A walking exoskeleton carries its battery and electronics in a box on the wearer's back. Design the box; the lid is separate. Datum: the back plate's flat face, x across, y up, z away from the wearer.

- Back plate: M4 screws from behind at (±58, 62) and (±48, −86).
- Battery 98 x 70 x 38 mm, 0.52 kg, centred at (0, 63). It must not shift.
- Lid: four M3 screws at (±60.5, ±97.5). Its ribs end 4 mm above its seat and press the battery through an 8 mm foam pad, squeezed to 6 mm.
- Boards 78 x 64 at (−25, −10) and 46 x 64 at (41, −10), M3 holes 4 mm inside their edges, 8 mm above the plate.
- Resistor, 70 x 29 mm, bolted to the plate at (0, −70).
- At z = 27: three M16 sockets below, at x = −32, 0, 32; on the −x side an M16 socket at y = −72 and an M12 button at −51; opposite, a 19 x 12.7 switch at −72.
- Room: 160 wide, 230 high.
- 50 a year, dry use.

The box is mostly posts, openings and a tray, and only 50 are needed a year. A mould would not pay, so it is printed in PA12 with 2 mm walls.

Depth follows from the battery: 2 mm floor + 38 mm battery + 6 mm squeezed pad − 4 mm rib height = 42 mm. The outline is 140 x 214 mm with 20 mm corners, which leaves flat wall under every socket and the switch.

A tray wall rises to z = 23 round the battery with 0.3 mm play a side, so it can't slide into the boards. The boards stand on 7 mm posts that end 8 mm above the plate and are bored for M3 inserts. The feet are 10 mm posts bored through for M4 inserts, and columns in the corners take the lid's inserts.

The resistor has to give its heat to the metal plate, so the floor has a 74 x 32 mm window round it. Socket holes are 16.2 mm and the button's 12.2 mm.

CAD program (CadQuery, mm):

```python
"""Pack case."""

import math
import cadquery as cq

INSERT_LENGTH = {3: 4, 4: 6}
PACK_SIZE = (140, 214, 42)
PACK_R = 20
PACK_WALL = 2
PACK_FEET, LID_SCREWS = [(-58, 62), (58, 62), (-48, -86), (48, -86)], (121, 195)
BATTERY = (98, 70, 38)
BATTERY_Y = 63
BOARD_LIFT = 8
BOARD_Y = -10
BOARD_INSET = 4
POWER_X, POWER_SIZE, MAIN_X, MAIN_SIZE = -25, (78, 64), 41, (46, 64)
SOCKET_X = 32
PANEL_Z = 27
SWITCH_Y = -72
RESISTOR_Y = -70
RESISTOR_REACH = 70
RESET_Y, RESET_D = -51, 12


def grid(a, b):
    return [(i * a / 2, j * b / 2) for i in (-1, 1) for j in (-1, 1)]


def card_holes(size):
    return grid(size[0] - 2 * BOARD_INSET, size[1] - 2 * BOARD_INSET)


def board_screws():
    return [(x + u, BOARD_Y + v) for x, size in ((POWER_X, POWER_SIZE), (MAIN_X, MAIN_SIZE)) for u, v in card_holes(size)]


def rounded_block(width, length, height, radius, y=0, z=0):
    """A block standing on z, its upright edges rounded."""
    return (
        cq.Workplane("XY", origin=(0, y, z))
        .box(width, length, height, centered=(True, True, False))
        .edges("|Z")
        .fillet(radius)
    )


def meets_wall(edge):
    """Whether a lid screw's post runs into the wall at this edge."""
    p = edge.Center()
    reach = math.dist((abs(p.x), abs(p.y)), grid(*LID_SCREWS)[-1])
    return abs(reach - 5) < 0.01 and abs(p.x) > LID_SCREWS[0] / 2 - 4.9


wide, long, deep = PACK_SIZE

room = (
    rounded_block(wide - 2 * PACK_WALL, long - 2 * PACK_WALL, deep, PACK_R - PACK_WALL, z=PACK_WALL)
    .cut(cq.Workplane("XY").pushPoints(grid(*LID_SCREWS)).circle(5).extrude(2 * deep))
    .edges("|Z")
    .filter(meets_wall)
    .fillet(1.5)
)

# the battery's tray
tray = rounded_block(BATTERY[0] + 4.6, BATTERY[1] + 4.6, BATTERY[2] / 2 + 4, 3, y=BATTERY_Y).cut(
    cq.Workplane("XY", origin=(0, BATTERY_Y, 0)).rect(BATTERY[0] + 0.6, BATTERY[1] + 0.6).extrude(deep)
)

case = (
    rounded_block(wide, long, deep, PACK_R)
    .cut(room)
    .union(tray)
    .union(cq.Workplane("XY").pushPoints(board_screws()).circle(3.5).extrude(BOARD_LIFT))
    .union(cq.Workplane("XY").pushPoints(PACK_FEET).circle(5).extrude(BOARD_LIFT))
)

for places, z, d in ((grid(*LID_SCREWS), deep, 3), (board_screws(), BOARD_LIFT, 3)):
    case = case.cut(
        cq.Workplane("XY", origin=(0, 0, z)).pushPoints(places).circle((d + 1) / 2).extrude(-(INSERT_LENGTH[d] + 2))
    )
case = case.cut(cq.Workplane("XY").pushPoints(PACK_FEET).circle(2.5).extrude(deep))

# the resistor lies on the back plate
case = case.cut(rounded_block(RESISTOR_REACH + 4, 32, PACK_WALL, 4, y=RESISTOR_Y))

# the legs' sockets, then the charger's
pack_ports = (
    cq.Workplane("XZ", origin=(0, PACK_WALL - long / 2, PANEL_Z))
    .pushPoints([(x, 0) for x in (-SOCKET_X, SOCKET_X, 0)])
    .circle(8.1)
    .extrude(1.5 * PACK_WALL, both=True)
)
stop_port = (
    cq.Workplane("YZ", origin=(PACK_WALL - wide / 2, SWITCH_Y, PANEL_Z))
    .circle(8.1)
    .extrude(1.5 * PACK_WALL, both=True)
)
power_switch = cq.Workplane("XY", origin=(wide / 2, SWITCH_Y, PANEL_Z)).box(3 * PACK_WALL, 19.2, 12.9)
reset_button = (
    cq.Workplane("YZ", origin=(-wide / 2, RESET_Y, PANEL_Z))
    .circle(RESET_D / 2 + 0.1)
    .extrude(PACK_WALL)
)

result = case.cut(pack_ports).cut(stop_port).cut(power_switch).cut(reset_button)
```
